- One deck plate of a 30 t cart, beside a clamping slot and over a trough for a cable chain.
- Datum: the cart's centre, x across, y along.
- The slot is 22 mm wide, centred on x = 600. Under it a track's outer leg stands from x = 622 to 632.
- Other supports: trough legs at x = 680 to 690 and 772 to 782, from y = -2,420 to -1,300; a stringer at 800 to 850; an edge channel at 1,046 to 1,097. All tops are 537.3 above the floor.
- Neighbouring plates meet it at y = -2,380 and y = 0, their tops at 550. The deck's side is x = 1,100.
- The chain, 60 wide on x = 731, dips into the trough between y = -2,222 and -1,474.
- A roller stand's 930 mm foot presses 74 kN on both sides of the slot. Clamp nuts pull up on the slot's edge with 0.8 kN each.
- Rain, spatter. 30 a year.

Its neighbours' tops lie 12.7 mm above the supports, so 12.7 mm S355 plate makes the deck flush and gives the stand's foot a level seat on both sides of the slot. One cut outline, 489 x 2,380 mm, is all it takes; it is then welded down and painted with the frame.

Along the slot the plate reaches 11.2 mm past the track's leg. This lip is what the nuts pull on: 0.8 kN x 11.2 mm over 20 mm of edge gives only 17 MPa. The stand's weight goes almost straight down into the leg.

The chain's opening is 82.55 mm wide, flush with the trough's inner faces, so that no edge stands in the chain's way. It runs from y = -2,350 to -1,420, beyond the chain at both ends. A 79 mm strip stays between slot and opening, carried by the track and the trough's leg.

CAD program (build123d, mm):

```python
"""Trough deck.

x is measured from the cart's centre, y from the plate's middle (the cart's y = -1,190), z up from its underside.
"""

from build123d import *

T13 = 12.7
TUBE = 50.8
TROUGH = (101.6, TUBE, 9.525)
DECK_W = 2200
SLOT_X, SLOT_W, SLOT_END = 600, 22, 2380  # the deck is welded up from plates that fit the cutting table
TROUGH_X = 731
TROUGH_OPENING = (-2350, -1420)


def span(x, y):
    """A rectangle between two pairs of coordinates."""
    with BuildSketch() as area:
        with Locations((sum(x) / 2, sum(y) / 2)):
            Rectangle(abs(x[1] - x[0]), abs(y[1] - y[0]))
    return area.sketch


def make_side_deck():
    with BuildPart() as deck:
        extrude(span((SLOT_X + SLOT_W / 2, DECK_W / 2), (-SLOT_END / 2, SLOT_END / 2)), amount=T13)
    return deck.part


half = TROUGH[0] / 2 - TROUGH[2]
with BuildPart() as deck:
    add(make_side_deck())
    extrude(span((TROUGH_X - half, TROUGH_X + half), [y + SLOT_END / 2 for y in TROUGH_OPENING]), amount=T13, mode=Mode.SUBTRACT)

result = deck.part
```
